- Pivot for one swinging blade under the cutter disc of a robotic mower. The owner undoes it to change the blade.
- Datum: underside of the blade, with the disc above; mm.
- Blade: 0.61 thick, 6.4 hole, about 2.6 g. It must swing freely at all times.
- Disc: underside at 1.3, with an M4 brass insert 6 long, flush with it.
- Below, the bars of a fixed guard begin at 4.5.
- The disc turns at 3,400 rpm with the pivot on a 54 radius. The blade's centre of mass is then at 62, so it pulls with about 20 N; stones add knocks.
- Wet grass, sap and soil.
- 120,000 a year, plus spares.

Tightening the screw must not clamp the blade. A 6 mm shoulder, 1.3 mm long, therefore seats on the insert and leaves the 0.61 mm blade 0.7 mm of free height and 0.4 mm of play in its hole.

At this number the blank is cold-headed and the M4 thread rolled. The relief under the shoulder is narrower than the thread's blank, so no heading die can form it; it is turned before the thread is rolled. 304 stainless withstands wet grass. A locking patch on the thread, not drawn, keeps knocks from working the screw loose. It wears each time the screw is undone, so each new blade gets a new screw.

The head is 10 mm across, so the blade can't slip over it. It is only 2.8 mm high and tapers to 8 mm, which leaves 1.7 mm to the guard. A 3 mm hexagon socket, 1.8 mm deep, needs no room round the head for a spanner.

Between shoulder and thread a relief of 2.9 mm lets the shoulder seat fully. It is the weakest section: even if the clamping were lost, 20 N on a 2.75 mm lever, from the middle of the blade to the first thread, bends it with only 23 MPa. Stone strikes remain to be tested.

The part in build123d (millimetres):

```python
"""Blade screw."""

import math
from build123d import *

def slope(degrees):
    return math.tan(math.radians(degrees))


def polar(r, degrees, y=0):
    return r * math.cos(math.radians(degrees)), y + r * math.sin(math.radians(degrees))


CUT = Mode.SUBTRACT
DISC_Z = 1.3


def sketch(corners, grow=0, on=Plane.XY):
    """A face from corners (x, y) or (x, y, radius), with its edges moved outward by grow."""
    points = [Vector(c[0], c[1]) for c in corners]
    hand = math.copysign(1, sum(a.cross(b).Z for a, b in zip(points, points[1:] + points[:1])))
    bends = []
    for k, corner in enumerate(corners):
        into, out = (points[k] - points[k - 1]).normalized(), (points[(k + 1) % len(points)] - points[k]).normalized()
        turn = math.atan2(into.cross(out).Z, into.dot(out))
        tip = points[k] + (into + out).cross(Vector(0, 0, hand)) * (grow / (1 + into.dot(out)))
        r = max(corner[2] + grow * math.copysign(1, turn * hand), 0.2) if len(corner) > 2 and corner[2] else 0
        run = r * abs(math.tan(turn / 2))
        bends.append((tip - into * run, tip + (out - into).normalized() * (r / math.cos(turn / 2) - r) if r else None, tip + out * run))
    edges = []
    for (start, middle, end), (following, *_) in zip(bends, bends[1:] + bends[:1]):
        if middle is not None:
            edges.append(Edge.make_three_point_arc(start, middle, end))
        if (following - end).length > 1e-6:
            edges.append(Edge.make_line(end, following))
    return on * Face(Wire(edges))


def stack(corners, levels, on=Plane.XY):
    """A solid through one outline at several (height, grow)."""
    return Solid.make_loft([sketch(corners, grow, on.offset(z)).outer_wire() for z, grow in levels], ruled=True)


def pad(corners, z0, z1, draft=1.0, grow=0, on=Plane.XY):
    """An extrusion that narrows by its draft from z0 to z1."""
    if not draft:
        return Solid.extrude(sketch(corners, grow, on.offset(z0)), on.z_dir * (z1 - z0))
    return stack(corners, [(z0, grow), (z1, grow - abs(z1 - z0) * slope(draft))], on)


def section(corners):
    """A half section (radius, height) to revolve about z."""
    return sketch(corners, on=Plane.XZ)


def hexagon(across, r=0):
    return [(*polar(across / math.sqrt(3), 60 * k), r) for k in range(6)]


BLADE_SCREW, BLADE_SOCKET = [(2, DISC_Z + 6), (2, DISC_Z + 1.75), (1.45, DISC_Z + 1.75), (1.45, DISC_Z), (3, DISC_Z), (3, 0), (5, 0), (5, -1.6), (4, -2.8)], (3, -1)

with BuildPart() as p:
    revolve(section([(0, BLADE_SCREW[0][1]), *BLADE_SCREW, (0, BLADE_SCREW[-1][1])]), Axis.Z)
    add(pad(hexagon(BLADE_SOCKET[0]), BLADE_SCREW[-1][1], BLADE_SOCKET[1], 0), mode=CUT)

result = p.part
```
